Each rotor of a toy quadcopter needs a wheel that slows the motor by 30:7 and carries the propeller. That makes 400,000 a year.

All heights are on the rotor axis, from the craft's floor. The acetal pinion has 7 teeth, module 0.4, 20 degrees, 0.9 mm thick on the pitch circle and 4.06 mm over the tips. It stands 7.4 mm away, from z = 36.8 to 42. Below is a bush flange, 4 mm across, with its top at 36.5; keep 0.2 mm off it. The steel shaft steps down to a knurled 1.3 mm end at 36.7 and stops at 44.

The propeller's socket is 4.12 mm wide at its mouth, with flats 3.02 mm apart over its top 4.3 mm. It rests at z = 50.5, and its underside is at 39.7. A 1.4 mm thread-forming screw enters from above to 47.5.

Full torque is 2.4 mN m and lift 0.26 N, at 8,600 rpm. The mesh is greased but open to dust.

Wheel, shaft seat and propeller drive can be one moulding, which saves joints in a tiny rotating assembly. Nylon is tough and runs well against the acetal pinion.

Because the pinion's teeth are thick, the wheel's 30 teeth are left with 0.30 mm on the pitch circle, after 0.06 mm of backlash. The tooth force is 2.4 / 6 = 0.4 N. At the root, 0.42 mm thick, 2 mm wide and 0.9 mm below the tip, that gives 6 x 0.4 x 0.9 / (2 x 0.42²) = 6 MPa, which is low for nylon.

The 1.22 mm bore presses on the knurl and passes the lift to the shaft, while the torque goes straight from the teeth to the hub. Above it the hub rises to z = 50.5, with two flats 2.9 mm apart for the propeller and a 1.1 mm hole for its screw.

The underside is hollowed to a 0.8 mm web, so that thick plastic does not sink and pull the teeth out of round. Three small posts under the web take the melt evenly and stay clear of the bush.

CAD program (CadQuery, mm):

```python
"""Main gear."""

import math
import cadquery as cq

SEAM_Z = 36
DRAFT = 1
MODULE, GEAR_TEETH, PINION_TEETH = 0.4, 30, 7
PINION_TOOTH, BACKLASH, TIP_CLEARANCE = 0.9, 0.06, 0.1  # thick pinion teeth, on the pitch circle, bear long tips: contact ratio 1.27, and over 1 with the centres 0.1 too wide
CENTRES = MODULE * (GEAR_TEETH + PINION_TEETH) / 2
GEAR_Z, GEAR_W, GEAR_D = 37.5, 2, 12.32
PINION_D = 4.06
GEAR_RECESS_D = 8.8
GEAR_WEB = 0.8
GEAR_GATE_R, GEAR_GATE_D = 3.2, 1  # three posts under the web take the melt, so that the wheel fills evenly
SPIGOT_D = 4
SPIGOT_TOP_Z = 50.5
SPIGOT_FLATS = 2.9
SPIGOT_FLAT_L = 4.5
BUSH_FLANGE_D = 4
BUSH_FLANGE_T = 0.5
END_PLAY = 0.4
SHAFT_TOP_Z = 44
GEAR_BORE = 1.22
GEAR_HUB_Z = SEAM_Z + BUSH_FLANGE_T + END_PLAY / 2
PILOT_D = 1.1


def polar(r, angle):
    return r * math.cos(math.radians(angle)), r * math.sin(math.radians(angle))


def post(x, y, z0, z1, d, draft=DRAFT):
    """A round boss or core pin, d across at z0, that narrows toward z1."""
    high = abs(z1 - z0)
    end_r = d / 2 - high * math.tan(math.radians(draft))
    return cq.Solid.makeCone(d / 2, end_r, high, cq.Vector(x, y, z0), cq.Vector(0, 0, 1 if z1 > z0 else -1))


def pad(x, y, z0, z1, long, wide, draft=DRAFT):
    """A rib, block or pocket, long by wide at z0, that narrows downward to z1."""
    less = (z0 - z1) * math.tan(math.radians(draft))
    return (
        cq.Workplane("XY", origin=(x, y, z1))
        .rect(long - 2 * less, wide - 2 * less)
        .workplane(offset=z0 - z1)
        .rect(long, wide)
        .loft(ruled=True)
    )


def spigot():
    """The gear's tall hub with its two driving flats."""
    part = cq.Workplane(obj=post(0, 0, GEAR_Z + GEAR_W, SPIGOT_TOP_Z, SPIGOT_D, 0.6))
    for side in (1, -1):
        part = part.cut(pad(0, side * (SPIGOT_FLATS / 2 + 1), SPIGOT_TOP_Z, SPIGOT_TOP_Z - SPIGOT_FLAT_L, 6, 2, draft=0.6))
    return part


def toothed(teeth, thickness, tip_d, mate_tip_d):
    """A spur gear's outline, 20 degree involute, with a tooth on +x that is so thick on the pitch circle."""
    pressure = math.radians(20)
    pitch_r = MODULE * teeth / 2
    base_r, root_r = pitch_r * math.cos(pressure), CENTRES - mate_tip_d / 2 - TIP_CLEARANCE
    at_base = thickness / (2 * pitch_r) + math.tan(pressure) - pressure
    rolls = [math.sqrt((tip_d / 2 / base_r) ** 2 - 1) * k / 3 for k in range(4)]
    flank = [(base_r * math.hypot(1, t), math.degrees(at_base - t + math.atan(t))) for t in rolls]
    step, foot = 360 / teeth, flank[0][1]
    outline = cq.Workplane("XY", origin=(0, 0, GEAR_Z)).moveTo(*polar(root_r, -foot))
    for a in (step * k for k in range(teeth)):
        outline = (
            outline.lineTo(*polar(base_r, a - foot))
            .spline([polar(r, a - half) for r, half in flank[1:]], includeCurrent=True)
            .threePointArc(polar(tip_d / 2, a), polar(tip_d / 2, a + flank[-1][1]))
            .spline([polar(r, a + half) for r, half in reversed(flank[:-1])], includeCurrent=True)
            .lineTo(*polar(root_r, a + foot))
            .threePointArc(polar(root_r, a + step / 2), polar(root_r, a + step - foot))
        )
    return outline.close()


def gear_gates():
    return [polar(GEAR_GATE_R, angle) for angle in range(0, 360, 120)]


gear = (
    toothed(GEAR_TEETH, math.pi * MODULE - PINION_TOOTH - BACKLASH, GEAR_D, PINION_D)
    .extrude(GEAR_W)
    .cut(post(0, 0, GEAR_Z, GEAR_Z + GEAR_W - GEAR_WEB, GEAR_RECESS_D))
    .union(spigot())
    .union(post(0, 0, GEAR_Z + GEAR_W, GEAR_HUB_Z, BUSH_FLANGE_D - 0.3))
)
for at in gear_gates():
    gear = gear.union(post(*at, GEAR_HUB_Z, GEAR_Z + GEAR_W - GEAR_WEB / 2, GEAR_GATE_D, -DRAFT))

bore = cq.Workplane("XY", origin=(0, 0, GEAR_HUB_Z)).circle(GEAR_BORE / 2).extrude(SHAFT_TOP_Z - GEAR_HUB_Z)
pilot = cq.Workplane("XY", origin=(0, 0, SHAFT_TOP_Z)).circle(PILOT_D / 2).extrude(SPIGOT_TOP_Z - SHAFT_TOP_Z)
gear = gear.cut(bore).cut(post(0, 0, GEAR_HUB_Z, GEAR_HUB_Z + 0.5, GEAR_BORE + 0.4, 30)).cut(pilot)

result = gear
```
